At each end of a servo motor's rotor sits a plate that closes the rows of magnets and gives the balancer somewhere to add weight. Please design it.

The shaft's knurled seat is 32.04 mm across and runs 3 mm past the core at either end; the nearest fixed part is 4 mm from the core. The magnets form a ring from 71 to 78 mm in diameter, and the stator's bore round them is 79.6 mm. The core behind the plate has five 5 mm holes on a 50 mm circle. The plate lies only 0.25 mm from the magnets' ends, so it mustn't lead their flux from pole to pole. Top speed is 3000 rpm. Two per motor, 40,000 a year.

A plain steel plate would short the magnets at their ends, so this one is stainless 304, which is practically non-magnetic. The shape is flat with round holes, and a compound die cuts it in one stroke, so bore and rim stay concentric. Tumbling takes off the burr.

It is 3 mm thick, which uses the whole seat and leaves 1 mm to the nearest fixed part. The 32 mm bore presses on the knurl with 0.04 mm of grip. The outside is 77.5 mm: it covers nearly the full height of the magnets, yet stays 0.25 mm inside their surface and 1.05 mm clear of the stator. Five 5 mm holes on the 50 mm circle take the balancing putty and open into the core's holes, so the putty is held inside the rotor.

CAD program (build123d, mm):

```python
"""End plate. It closes the rows of magnets; its holes take the balancing putty"""

import math
from build123d import *

CORE_BORE = 32
CORE_HOLES = 5
CORE_HOLE_CIRCLE = 50
CORE_HOLE_D = 5
END_PLATE_D, END_PLATE = 77.5, 3


def polar(radius, angle):
    return radius * math.cos(math.radians(angle)), radius * math.sin(math.radians(angle))


def circle_of(diameter, angles):
    return [polar(diameter / 2, a) for a in angles]


CORE_POINTS = circle_of(CORE_HOLE_CIRCLE, [360 / CORE_HOLES * k for k in range(CORE_HOLES)])


def annulus(bore, outside, z=0):
    with BuildSketch(Plane.XY.offset(z)) as sketch:
        Circle(outside / 2)
        Circle(bore / 2, mode=Mode.SUBTRACT)
    return sketch.sketch


def discs(points, d, z=0):
    with BuildSketch(Plane.XY.offset(z)) as sketch:
        with Locations(*points):
            Circle(d / 2)
    return sketch.sketch


with BuildPart() as plate:
    with BuildSketch():
        add(annulus(CORE_BORE, END_PLATE_D))
        add(discs(CORE_POINTS, CORE_HOLE_D), mode=Mode.SUBTRACT)
    extrude(amount=END_PLATE)

result = plate.part
```
